Each motor of a spraying drone turns a two-bladed folding propeller, and this piece joins blades to motor. Take z = 0 on the motor's flat boss, 34 mm across. A shaft head 16 mm in diameter stands 2 mm proud at its centre, and two M4 threads lie at y = ±12.5. The blades swing on steel bushes at x = ±20. Each bush has a head 11.5 mm across and 1.2 mm thick at its lower end and a press seat of 8.03 mm above it; the blade's washer rests at z = 6. The blade's root fills z = 6.5 to 13, and above it an aluminium strap, 2.5 mm thick, is screwed down on the upper ends of both bushes at z = 14.2 and ties them together. At 6,000 rpm each blade pulls outward with 1.9 kN. Thrust reaches 118 N and torque 4 N m. The piece runs in chemical mist and must run true. One aircraft has six; 1,000 aircraft are built yearly.

The pull of the blades governs: 1.9 kN each way, against 118 N of lift. I mill the hub from 6061-T6 plate, 6 mm thick, and anodise it.

Its outline is a lozenge: 10 mm radius round each bush and 18.5 mm in the middle, joined by tangents. The weakest section crosses a bush hole. After the 12 mm recess for the bush's head, about 79 mm² is left, so 1.9 kN gives 24 MPa in plain tension. But the blades pull at z = 9.75, 6.6 mm above the middle of that section. The strap takes about half of the pull, and with it most of the bending. Even without the strap's help, 1.9 kN × 6.6 mm = 12.5 N m would add about 160 MPa: some 185 MPa in all, against a yield strength of about 275 MPa.

The bushes press in from below, so a blade's lift pulls their heads against the hub. The recess is 1.3 mm deep and keeps the heads off the motor's boss.

A 16.1 mm pilot, 2.2 mm deep, centres the hub on the shaft's head. It is cut from the same side and in the same setting as the bush seats, which keeps the blades evenly placed. Two countersunk M4 screws carry the torque, 4 N m / 25 mm = 160 N each, and stay clear of the folding blades.

The part in CadQuery (millimetres):

```python
"""Blade hub."""

import math
import cadquery as cq


def sin(angle):
    return math.sin(math.radians(angle))


def cos(angle):
    return math.cos(math.radians(angle))


CLEAR = {2: 2.4, 2.5: 2.9, 3: 3.4, 4: 4.5, 5: 5.5, 6: 6.6}
SUNK_HEAD = 2.24  # times the thread
LEAD_IN = 0.5
SHAFT_HEAD = 16
SHAFT_HEAD_H = 2
BLADE_PIN_X = 20
BLADE_EYE = 8
BLADE_HUB_T = 6
BLADE_HUB_R = 18.5
BLADE_HUB_END = 10
HUB_SCREWS, HUB_PILOT = [(0, -12.5), (0, 12.5)], (SHAFT_HEAD + 0.1, SHAFT_HEAD_H + 0.2)
BUSH_SINK = (12, 1.3)


def lozenge(middle, end):
    """Two ends round the blade pins, joined by tangents to a wider middle."""
    lean = math.degrees(math.asin((middle - end) / BLADE_PIN_X))
    mx, my = middle * sin(lean), middle * cos(lean)
    ex, ey = BLADE_PIN_X + end * sin(lean), end * cos(lean)
    tip = BLADE_PIN_X + end
    return (
        cq.Workplane("XY")
        .moveTo(-mx, my)
        .threePointArc((0, middle), (mx, my))
        .lineTo(ex, ey)
        .threePointArc((tip, 0), (ex, -ey))
        .lineTo(mx, -my)
        .threePointArc((0, -middle), (-mx, -my))
        .lineTo(-ex, -ey)
        .threePointArc((-tip, 0), (-ex, ey))
        .close()
    )


hub = lozenge(BLADE_HUB_R, BLADE_HUB_END).extrude(BLADE_HUB_T)

hub = hub.faces("<Z").workplane(origin=(0, 0, 0)).hole(*HUB_PILOT)
hub = hub.edges(cq.selectors.NearestToPointSelector((0, 0, 0))).chamfer(LEAD_IN)

hub = (
    hub.faces("<Z")
    .workplane(origin=(0, 0, 0))
    .pushPoints([(-BLADE_PIN_X, 0), (BLADE_PIN_X, 0)])
    .cboreHole(BLADE_EYE, *BUSH_SINK)
)
# the lower rims of the eyes, at the floor of the bush sinks
hub = hub.edges(cq.selectors.RadiusNthSelector(0)).edges("<Z").chamfer(LEAD_IN)

hub = (
    hub.faces(">Z")
    .workplane(origin=(0, 0, 0))
    .pushPoints(HUB_SCREWS)
    .cskHole(CLEAR[4], SUNK_HEAD * 4, 90)
)

result = hub
```
